- This part hangs under a robot's yoke and holds the front bearing on which the head tilts sideways.
- Datum: the bearing's axis, and the part's inner face, which looks at the neck's cross 0.5 mm away.
- Bearing: 8 × 16 × 5 mm, from 3 to 8 mm outward of the inner face. It is pushed inward by up to 80 N.
- Yoke plate: its underside is 22 mm above the axis. Two M3 screws come down through it, 7 mm either side of the middle and 4 mm from the inner face.
- Stop pin: 5 mm, parallel to the axis and 17 mm above it, held by this part. It also lines this bearing up with the rear one.
- Loads: 190 N vertically at the bearing, 250 N sideways at the pin.
- Quantity: 60 a year.

Bearing fit and alignment rule here, not strength. I mill the cheek from 6061-T6 plate, 8 mm thick: 5 mm for the bearing and 3 mm for the shoulder behind it. The seat is 15.985 mm for a press fit. The shoulder's 14 mm opening supports only the outer ring.

A round end of 12 mm radius leaves 4 mm of metal round the seat. From there the sides run straight up, 24 mm wide, to the yoke plate. That width leaves room for two M3 threads, 3 mm clear of the pin's hole.

The pin's hole is 5.03 mm, so retaining compound can fill the gap and the pin can find its line with the rear bearing. The worst bending is the 80 N end push: 80 × 17 mm on the 19 mm left beside the hole gives about 7 MPa. The seat and the pin's hole are masked when the cheek is anodised.

CAD program (CadQuery, mm):

```python
"""Front cheek, drawn lying on its inner face: z points outward along the bearing's axis, and y up to the yoke plate."""

import cadquery as cq

PIVOT_Z = 300
STOP_D = 5
ROLL_STOP = 17
CHEEK_T = 8
EYE_BOSS_R = 12
YOKE_Z = 322
CHEEK_SCREW_X = 7
NECK_BEARING = (8, 16, 5, 10.6)
SEAT_FIT = 0.015
BOND_PLAY = 0.03

CHEEK_L = YOKE_Z - PIVOT_Z
TAP_DEPTH = 9


def seat_tool():
    """A 688 seat in the top face, with a shoulder for the outer ring and a lead-in."""
    _, outside, width, _ = NECK_BEARING
    r = (outside - SEAT_FIT) / 2
    return turned([(0, 0), (r - 1, 0), (r - 1, CHEEK_T - width), (r, CHEEK_T - width), (r, CHEEK_T - 0.3), (r + 0.3, CHEEK_T), (0, CHEEK_T)])


def turned(profile):
    """A solid of revolution about z from (radius, z)."""
    return cq.Workplane("XZ").polyline(profile).close().revolve(360, (0, 0), (0, 1))


cheek = (
    cq.Workplane("XY")
    .moveTo(-EYE_BOSS_R, 0)
    .threePointArc((0, -EYE_BOSS_R), (EYE_BOSS_R, 0))
    .lineTo(EYE_BOSS_R, CHEEK_L)
    .lineTo(-EYE_BOSS_R, CHEEK_L)
    .close()
    .extrude(CHEEK_T)
)
holes = (
    cq.Workplane("XZ", origin=(0, CHEEK_L, CHEEK_T / 2))
    .pushPoints([(-CHEEK_SCREW_X, 0), (CHEEK_SCREW_X, 0)])
    .circle(3 / 2)
    .extrude(TAP_DEPTH + 1)
)
stop = cq.Workplane("XY").center(0, ROLL_STOP).circle((STOP_D + BOND_PLAY) / 2).extrude(CHEEK_T)

result = cheek.cut(seat_tool()).cut(stop).cut(holes)
```
